Studs leave a vibrating bowl hanging by their flanges and must slide to a shuttle that takes them one at a time. Two identical rails form the slide. Six feeders a machine, so 720 rails a year.

The stud is M6 x 16 with a 7.5 flange. Datum: y 0 at the stud's centre in the shuttle, z 0 at the shuttle's mid-height. The bowl's plate ends at y −57, top at z 27.5, and shakes. The shuttle's face is at y −3.9 and its flange seat at z 7.3.

A fixed tongue 6.4 thick stands between the rails, y −47 to −19, z −26 to −10, with cross holes for M4 screws at (−42, −18) and (−31, −18). Radii of 5.2 at its root leave its sides flat only as far as y −24.2. From y −19 to the shuttle the rails pass through a notch 10 wide, floor at z −10. Studs move by gravity alone.

The upper edge of the rail is the working part. It falls at 20° from z 26.6 at the bowl to 7.9 at the shuttle. A slope of 0.36 does not overcome the friction of dry steel on steel, which handbooks put at 0.4 to 0.6 sliding and 0.7 to 0.8 from rest, so studs could stop on a bare edge. This edge therefore gets a baked PTFE coat of about 0.02 mm, which brings the friction down to 0.2 or less. The slide is still to be tested, also with a worn coat. Both joints step down, by about 0.9 mm from the bowl's plate and 0.5 mm onto the seat, so no flange meets an edge.

The tongue sets the gap at 6.4 mm: the shank passes, and the flange rests 0.55 mm on each rail. The upper end keeps 1 mm off the shaking plate, and the lower end stops 0.5 mm before the shuttle.

Sheet of 1.5 mm makes the pair 9.4 mm wide, which fits the 10 mm notch. A foot reaches down beside the tongue for the two 4.5 mm holes, and a finger runs on through the notch, 0.5 mm above its floor.

The rail is flat stainless 304, laser cut, so it needs no paint against rust, and one shape serves both sides. The laser leaves a burr and fine ridges across the upper edge, just where the flanges slide, so that edge is deburred and ground smooth along its length, then blasted with fine grit so that the coat holds.

CAD program (FreeCAD, mm):

```python
"""Chute rail."""

import math
import FreeCAD as App
import Part
from FreeCAD import Vector

CLEAR = {3: 3.4, 4: 4.5, 5: 5.5, 6: 6.6, 8: 9}
BOWL_Y = -35
SORTER_Y = (-15, 50)
GATE_Y = 72
GATE_LOW = -26
CHANNEL_Y = (-4, 10)
CHANNEL_Z = (-10, 10)
FLANGE_SEAT = 7.3
CHUTE_T = 1.5
CHUTE_L = GATE_Y - BOWL_Y - SORTER_Y[1] - 1
CHUTE_SLOPE = 20
TONGUE_Y = (-47, -25)
UNDER_CHANNEL = (GATE_LOW + CHANNEL_Z[0]) / 2
CHUTE_SCREWS = [(-42, UNDER_CHANNEL), (-31, UNDER_CHANNEL)]


def chute_top(y):
    """The level at which the flanges slide, falling toward the gate."""
    return FLANGE_SEAT + 0.4 + (CHANNEL_Y[0] - y) * math.tan(math.radians(CHUTE_SLOPE))


end, high = CHANNEL_Y[0] - 0.4, chute_top(-CHUTE_L)
finger = [(y, CHANNEL_Z[0] + 0.5) for y in (TONGUE_Y[1], end)]

# the upper edge is ground along its length, blasted and coated with PTFE, which isn't drawn
corners = [(end, chute_top(end)), (-CHUTE_L, high), (-CHUTE_L, high - 12), *[(y, GATE_LOW) for y in TONGUE_Y], *finger]
points = [Vector(-CHUTE_T / 2, y, z) for y, z in corners]
outline = Part.makePolygon(points + points[:1])
rail = Part.Face(outline).extrude(Vector(CHUTE_T, 0, 0))

rounded = Vector(0, -CHUTE_L, high - 12)
rail = rail.makeFillet(2, [e for e in rail.Edges if (e.CenterOfMass - rounded).Length < 0.01])

for y, z in CHUTE_SCREWS:
    rail = rail.cut(Part.makeCylinder(CLEAR[4] / 2, 2 * CHUTE_T, Vector(-CHUTE_T, y, z), Vector(1, 0, 0)))

result = rail
Part.show(result)
```
